Two nuts pull this plate down, and it presses a follower onto the packing round a valve stem. Heights are from the follower's top face.

- Follower: pushes up on a ring 27 to 35 mm in diameter, at height 0.
- Stem: 22 mm, through the middle, must not touch.
- Studs: two M12, 48 mm either side of the stem, ending at 31.5 mm. Their nuts are 12.3 mm high and need their full thread.
- Load: up to 4.2 kN in all, which squeezes the packing to about 10 MPa.
- As the packing wears the plate sinks by up to 5 mm, between two bracket feet whose edges are 28.5 mm from the stem's axis. The valve's face lies 8.5 mm below height 0.
- Outdoors, hosed down.
- 800 a year.

The plate is a short beam, loaded in the middle and held at both ends. I make it 17 mm thick and 52 mm wide round the stem, which leaves 2.5 mm to each bracket foot as it sinks.

The weakest section is across the stem hole, where 28 mm of width is left. With 2.1 kN per stud and a lever of about 38 mm it carries 80 N m, or some 60 MPa, which 316 bears easily. The bending fades towards the nuts, so the underside slopes up and the ends are only 10 mm thick and 26 mm wide.

The nuts seat at 17 mm, so the studs stand 2.2 mm proud of them. The holes are 24 mm for the stem and 13.5 mm for the studs, enough play for the plate to settle squarely.

Investment casting gives the tapered outline to size, and only the three holes are drilled.

The model, in CadQuery:

```python
"""Gland plate."""

from math import sqrt
import cadquery as cq

STUD_Y = 48
BOX_R = 16
GLAND_H = 17
GLAND_R = 26
GLAND_END_R = 13
GLAND_END_H = 10
GLAND_HOLE = 24
STUD_HOLE = 13.5


def gland_blank():
    lean = (GLAND_R - GLAND_END_R) / STUD_Y
    wide, rise = sqrt(1 - lean**2), GLAND_H - GLAND_END_H
    mid_x, mid_y = GLAND_R * wide, GLAND_R * lean
    end_x, end_y = GLAND_END_R * wide, STUD_Y + GLAND_END_R * lean
    tip_y = STUD_Y + GLAND_END_R

    plate = (
        cq.Workplane("XY")
        .moveTo(mid_x, -mid_y)
        .threePointArc((GLAND_R, 0), (mid_x, mid_y))
        .lineTo(end_x, end_y)
        .threePointArc((0, tip_y), (-end_x, end_y))
        .lineTo(-mid_x, mid_y)
        .threePointArc((-GLAND_R, 0), (-mid_x, -mid_y))
        .lineTo(-end_x, -end_y)
        .threePointArc((0, -tip_y), (end_x, -end_y))
        .close()
        .extrude(GLAND_H)
    )
    relief = (
        cq.Workplane("YZ")
        .polyline([(BOX_R + 3, 0), (tip_y + 1, 0), (tip_y + 1, rise), (STUD_Y, rise)])
        .close()
        .extrude(GLAND_R, both=True)
    )
    plate = plate.cut(relief).cut(relief.mirror("XZ"))
    return plate.faces(">Z").edges().fillet(1)


result = (
    gland_blank()
    .faces(">Z")
    .workplane(origin=(0, 0, 0))
    .hole(GLAND_HOLE)
    .faces(">Z")
    .workplane(origin=(0, 0, 0))
    .pushPoints([(0, -STUD_Y), (0, STUD_Y)])
    .hole(STUD_HOLE)
)
```
